Under the middle of a model tank car hangs a dummy set of brake equipment: an air reservoir, a valve and a brake cylinder. It carries no load and is seen only from low down or when the car is lifted.

Datum: underside of the car's centre sill at mid-length; mm.

- The sill is 7.8 wide and flat below. It has two holes 1.8 across, 14 apart along the car, through a floor 1.5 thick.
- Crossties close the space 17 each way from the middle.
- The space beside the sill is open upward, out to 12.6 from the centre line.
- Nothing may hang more than 8 below the sill.
- One per car, 20,000 a year.

All three dummies sit on one plate, so a single HIPS moulding is cemented on in one step. The plate is 5.8 × 19 × 1.2 mm, inside the sill's width. Two 1.6 mm pegs stand 1.5 mm above it and end flush with the sill's floor.

Short arms, 1.2 mm square, carry the bodies beside the sill: the reservoir on one side, the cylinder and valve on the other. The reservoir is 4 mm across and 10 mm long. Its centre lies 6.2 mm from the centre line, which leaves 0.3 mm to the sill.

The plate, arms and round bodies share one middle plane. The mould parts there, so two plates form everything without slides. The lowest point is 2.6 mm below the sill.

CAD program (CadQuery, mm):

```python
"""Brake gear. Dummy air reservoir, valve and cylinder on a plate.

The origin is the middle of the plate, 0.6 below the sill's underside; y runs along the car and z up.
"""

import cadquery as cq

SILL_Z = 13
SPINE_W = 7.8
SPINE_Z = 11.5
GEAR_PEG_D, GEAR_PEG_PITCH, GEAR_T, GEAR_X = 1.6, 14, 1.2, 6.2
RESERVOIR_ARM, CYLINDER_Y, VALVE_Y = 3, 4, -5

plate = (
    cq.Workplane("XY")
    .box(SPINE_W - 2, GEAR_PEG_PITCH + 5, GEAR_T)
)
arms = (
    cq.Workplane("XY")
    .pushPoints(
        [(GEAR_X / 2, y) for y in (-RESERVOIR_ARM, RESERVOIR_ARM)]
        + [(-GEAR_X / 2, y) for y in (VALVE_Y, CYLINDER_Y)]
    )
    .box(GEAR_X - 2, GEAR_T, GEAR_T)
)
reservoir = (
    cq.Workplane("XY", origin=(GEAR_X, 0, 0))
    .polyline([
        (0, -5), (1.2, -4.8), (1.8, -4.2), (1.8, -0.4), (2, -0.4),
        (2, 0.4), (1.8, 0.4), (1.8, 4.2), (1.2, 4.8), (0, 5),
    ])
    .close()
    .revolve(360, (0, 0, 0), (0, 1, 0))
)
cylinder = (
    cq.Workplane("XY", origin=(-GEAR_X, CYLINDER_Y, 0))
    .polyline([(0, -2), (1.7, -1.8), (1.7, 1.6), (0.9, 4), (0.5, 4), (0.5, 7), (0, 7)])
    .close()
    .revolve(360, (0, 0, 0), (0, 1, 0))
)
valve = cq.Workplane("XY", origin=(-GEAR_X, VALVE_Y, 0)).box(2.6, 3.4, 2.6)
pegs = (
    cq.Workplane("XY")
    .rarray(1, GEAR_PEG_PITCH, 1, 2)
    .circle(GEAR_PEG_D / 2)
    .extrude(GEAR_T / 2 + SILL_Z - SPINE_Z)
)

result = plate.union(arms).union(reservoir).union(cylinder).union(valve).union(pegs)
```
